- Houses a trolley's electronics under its aluminium deck, sealed against spray and opened from below.
- Datum: the deck's underside, over the box's middle; y forward.
- Contents: a 110 × 70 mm controller, two 60 × 80 mm motor drivers side by side with it, a 58 × 40 mm board, a relay and a 50 W resistor. Drivers and resistor must shed heat. The drivers stand 3.5 mm clear of the box's sheet, each with a 4 mm thermal pad squeezed in between.
- Four M5 deck studs at x ±80, y −70.5 and 54.5.
- Six 21 mm round panel sockets face forward at 40 mm pitch, 31.5 mm below the deck.
- A flat lid with a foam gasket closes it, on ten M4 screws.
- Room: caster wheels pass 85 mm below the deck. Caster forks sweep a 50 mm radius about x ±190, y −116.
- 200 a year.

Heat and sealing decide this box. I bend it from 1.5 mm aluminium and hang it upside down, with its floor flat against the deck. The drivers and the resistor pass their heat to that floor, and the deck spreads it. A plastic box would keep it in.

At 250 × 170 mm the controller fits between the two drivers. The depth of 52 mm leaves room below for the lid and the caster wheels. The front wall has six 21.2 mm holes for the sockets.

Lips 18 mm wide turn outward round the opening. They give the gasket a flat seat and carry the ten lid fixings outside the walls, so no lid screw enters the dry space. One laser-cut blank makes it all: the front and rear walls lap over the side walls' ends with a 0.5 mm seam, narrow enough for a bead of sealant. The bead must also fill the bend reliefs, which leave a 4.5 mm notch at each of the floor's four corners. The boards' standoff holes are cut in the same pass.

The model, in build123d:

```python
"""Electronics box."""

import functools
from build123d import *

SIDES = (-1, 1)  # left, right
CLEAR = {2: 2.4, 3: 3.4, 4: 4.5, 5: 5.5, 6: 6.6, 8: 9}  # clearance holes, ISO 273
BAND_TOP = 240
COVER_WALL = 3
DECK_T = 1.5
DECK_TOP = BAND_TOP - COVER_WALL
FRAME_TOP = DECK_TOP - DECK_T
SHEET_T, SHEET_R = 1.5, 1.5
STUD_D = 5
POST_D = 7.1
SMALL_STUD = (3, 10)
BOX, BOX_Y, BOX_LIP, BOX_SEAM, BOX_STUDS = (250, 170, 52), -150, 18, 0.5, (160, 125, (0, -158))
LID_SCREW_OUT = 10
LID_SCREWS = [(x, s * (BOX[1] / 2 + LID_SCREW_OUT)) for s in SIDES for x in (-100, 0, 100)] + [(s * (BOX[0] / 2 + LID_SCREW_OUT), y) for s in SIDES for y in (-55, 55)]
PORTS = dict(zip(("left drive", "left signals", "supply", "tether", "right signals", "right drive"), range(-100, 101, 40)))  # x of the box's sockets
PORT_HOLE = 21.2
RUN_Z = 204
BOARD_MARGIN = 5
BOARD_POST_D = 4.2
CONTROLLER, CONTROLLER_Y = (110, 70), -193
DRIVER = (60, 80)
DRIVER_X = 90
DRIVER_Y = -170
CHOPPER = (58, 40)
CHOPPER_AT = (-25, -135)
RESISTOR_AT = (-28, -97)
RESISTOR_HOLES = (39.7, 21.4)
RELAY_AT = (25, -123)
RELAY_EAR = 24


def grid(dx, dy, at=(0, 0)):
    return [(at[0] + sx * dx / 2, at[1] + sy * dy / 2) for sx in SIDES for sy in SIDES]


def outline(corners, plane=Plane.XY):
    """A closed outline; a corner's third number is its radius."""
    with BuildSketch(plane) as sketch:
        Polygon(*[c[:2] for c in corners], align=None)
        for x, y, *radius in corners:
            if radius:
                fillet(sketch.vertices().sort_by_distance((x, y, 0))[0], radius[0])
    return sketch.sketch


def both_halves(half, at=(0, 0)):
    """The corners of a symmetric outline from those of its right half."""
    return [(at[0] + x, at[1] + y, *r) for x, y, *r in half + [(-x, y, *r) for x, y, *r in reversed(half)]]


def discs(d, points=((0, 0),), z=0):
    with BuildSketch(Plane.XY.offset(z)) as sketch:
        with Locations(*points):
            Circle(d / 2)
    return sketch.sketch


def folded(middle, t, r, plane):
    """The section of bent sheet, from the corners of its middle line."""
    with BuildSketch(plane) as sketch:
        with BuildLine():
            FilletPolyline(*middle, radius=r + t / 2)
        trace(line_width=t)
    return sketch.sketch


BOX_POINTS = grid(*BOX_STUDS)
RELIEF = SHEET_R + 1.5 * SHEET_T  # a flange stops this far short of the next wall's middle


def board_holes(size, at=(0, 0)):
    return grid(size[0] - 2 * BOARD_MARGIN, size[1] - 2 * BOARD_MARGIN, at)


CONTROLLER_POINTS = board_holes(CONTROLLER, (0, CONTROLLER_Y))
DRIVER_POINTS = [p for s in SIDES for p in board_holes(DRIVER, (s * DRIVER_X, DRIVER_Y))]
RELAY_POINTS = [(RELAY_AT[0], RELAY_AT[1] + RELAY_EAR)]
CHOPPER_POINTS, RESISTOR_POINTS = board_holes(CHOPPER, CHOPPER_AT), grid(*RESISTOR_HOLES, RESISTOR_AT)[::3]
BOX_FLOOR_HOLES = [(d, [(x, y - BOX_Y) for x, y in points]) for d, points in (
    (CLEAR[5], BOX_POINTS), (BOARD_POST_D, CONTROLLER_POINTS + DRIVER_POINTS + CHOPPER_POINTS), (STUD_D, RELAY_POINTS), (SMALL_STUD[0], RESISTOR_POINTS))]


def box_line(size):
    """Middle line across the electronics box, which hangs with its floor against the deck."""
    wall, lip = (size - SHEET_T) / 2, SHEET_T / 2 - BOX[2]
    return both_halves([(size / 2 + BOX_LIP, lip), (wall, lip), (wall, -SHEET_T / 2)])


BOX_HALVES = [((BOX[1] - SHEET_T) / 2 - RELIEF, BOX[1] / 2 - SHEET_T - BOX_SEAM, BOX[1] / 2 + SHEET_R - BOX_SEAM),
              ((BOX[0] - SHEET_T) / 2 - RELIEF, BOX[0] / 2, BOX[0] / 2 + BOX_LIP)]
WALL_FROM, LIP_CORNERS = RELIEF + SHEET_T / 2, (1, 15)


def box_lips(k, edge, z=0):
    """The flat of both side lips (0), or of the front and rear ones (1), with their free edges this far out."""
    half, root = BOX_HALVES[k][2], edge - BOX_LIP + SHEET_R
    lip = outline(both_halves([(half, root), (half, edge, LIP_CORNERS[k])]), Plane.XY.offset(z))
    return [lip.rotate(Axis.Z, 90 * (k + side)) for side in SIDES]


@functools.cache
def make_electronics_box():
    # the sealant round the studs in its floor isn't drawn
    with BuildPart() as part:
        for k, plane in enumerate((Plane.XZ, Plane.YZ)):
            line, (floor, wall, _) = box_line(BOX[k]), BOX_HALVES[k]
            extrude(folded(line, SHEET_T, SHEET_R, plane), floor, both=True)
            for edge, corner, _ in (line[:3], line[:2:-1]):
                extrude(folded([edge, corner, (corner[0], -WALL_FROM)], SHEET_T, SHEET_R, plane), wall, both=True)
            for lip in box_lips(k, BOX[k] / 2 + BOX_LIP, -BOX[2]):
                extrude(lip, SHEET_T, dir=(0, 0, 1))
        for d, points in BOX_FLOOR_HOLES:
            extrude(discs(d, points), -SHEET_T, mode=Mode.SUBTRACT)
        extrude(discs(POST_D, LID_SCREWS, -BOX[2]), SHEET_T, mode=Mode.SUBTRACT)
        with BuildSketch(Plane.XZ.offset(-BOX[1] / 2)):
            with Locations(*[(x, RUN_Z - FRAME_TOP) for x in PORTS.values()]):
                Circle(PORT_HOLE / 2)
        extrude(amount=SHEET_T, mode=Mode.SUBTRACT)
    return part.part


result = make_electronics_box()
```
